- Seals and anchors the lead where it leaves a servo's case, against rain, grease and pulls.
- Datum: outside of the end wall, centre of the lead; x inward, z up.
- Lead: flat, three cores of 1.3 mm side by side.
- Bottom cover: wall 1.5 thick, with an open-topped notch 5.6 wide, floor at z −1.5, rim at z 3.625. Inside the wall is a pocket 11.6 wide with its floor at z −2.1.
- Middle case, which closes the notch from above: its spigot runs from x 0.8 to 1.6 and ends at z 2.2. Outside the spigot, its underside is at z 3.975.
- Case O-ring, 0.7 mm cord: lies round the spigot, under that underside, and crosses the notch. A 0.55 mm chamfer on the inner edge of the bottom cover's rim makes room for it.
- A circuit board's edge stands at x 3.4.
- The 40 mm long case must still tilt into a 41 mm panel cut-out.
- 1,500 a year.

The notch is closed by two metal parts, so the seal has to be squeezed from every side. I mould it in nitrile rubber, which stands up to grease.

The body is 6.0 mm wide for the 5.6 mm notch. It reaches 0.2 mm past the notch's floor below and the spigot's end above, so closing the case compresses it. A step fills the notch outside the spigot up to the rim, and a hook rises behind the spigot. The step's top edge next to the spigot has a 0.55 mm chamfer, like the rim's, to make room for the O-ring that crosses it. A square top would leave only 0.35 mm for the 0.7 mm cord, so the ring could be crushed or pushed outward there and leak.

Inside the wall, a flange of 8.6 x 4 mm, 1.5 mm thick, stops the grommet from being pulled out. It ends at x 3.0, 0.4 mm short of the board. Outside, a tapered nose, wider than the notch, supports the lead where it bends. It sticks out only 1.5 mm, so the servo can still be tilted in.

The slot is 3.7 x 1.1 mm, 0.2 mm under the lead's size both ways. The lead is bonded in, so a pull ends at the flange and not at the solder joints.

The model, in CadQuery:

```python
"""Grommet. Fills the notch of the bottom cover and hooks round the spigot; x = 0 is the wall's outside and z = 0 the middle of the lead.
The lead is bonded into its slot, so that a pull ends at the flange."""

import cadquery as cq

LENGTH = 40
LOWER_JOINT = 8.7
SEAL_GAP = 0.35
SEAL_CHAMFER = 0.55  # room for the case's O-ring, as in the bottom cover's rim
SPIGOT_INSET = 0.8
SPIGOT_BOTTOM = 7.1
BOTTOM_RIM = LOWER_JOINT - SEAL_GAP / 2
CABLE_NOTCH_WIDTH, CABLE_NOTCH_FLOOR = 5.6, 3.4  # so low that the servo tilts into its cut-out, lead first
CABLE_WALL = 1.5
WIRE_D, LEAD_Z = 1.3, 4.9
GROMMET_FLANGE, GROMMET_LIP, GROMMET_HEIGHT, GROMMET_R, GROMMET_HOOK = 1.5, 1.5, 4, 0.6, 1.2
GROMMET_NOSE, GROMMET_NOSE_ROOT, GROMMET_NOSE_TIP, GROMMET_SQUEEZE, LEAD_GRIP = 1.5, (7.2, 3.4), (5.8, 2.8), 0.4, 0.2


def rounded_rect(width, height):
    return cq.Sketch().rect(width, height).vertices().fillet(GROMMET_R)


floor, spigot, rim, hook = (z - LEAD_Z for z in (CABLE_NOTCH_FLOOR - GROMMET_SQUEEZE / 2, SPIGOT_BOTTOM + GROMMET_SQUEEZE / 2, BOTTOM_RIM, SPIGOT_BOTTOM + GROMMET_HOOK))
back = CABLE_WALL + GROMMET_FLANGE

body = (
    cq.Workplane("XZ")
    .polyline([
        (0, floor),
        (back, floor),
        (back, hook),
        (CABLE_WALL, hook),
        (CABLE_WALL, spigot),
        (SPIGOT_INSET, spigot),
        (SPIGOT_INSET, rim - SEAL_CHAMFER),
        (SPIGOT_INSET - SEAL_CHAMFER, rim),
        (0, rim),
    ])
    .close()
    .extrude((CABLE_NOTCH_WIDTH + GROMMET_SQUEEZE) / 2, both=True)
)
flange = (
    cq.Workplane("YZ", origin=(CABLE_WALL, 0, 0))
    .placeSketch(rounded_rect(CABLE_NOTCH_WIDTH + 2 * GROMMET_LIP, GROMMET_HEIGHT))
    .extrude(GROMMET_FLANGE)
)
nose = (
    cq.Workplane("YZ", origin=(-GROMMET_NOSE, 0, 0))
    .placeSketch(
        rounded_rect(*GROMMET_NOSE_TIP),
        rounded_rect(*GROMMET_NOSE_ROOT).moved(cq.Location(cq.Vector(0, 0, GROMMET_NOSE))),
    )
    .loft()
)
lead_slot = (
    cq.Workplane("YZ")
    .slot2D(3 * WIRE_D - LEAD_GRIP, WIRE_D - LEAD_GRIP)
    .extrude(LENGTH / 4, both=True)
)

result = body.union(flange).union(nose).cut(lead_slot)
```
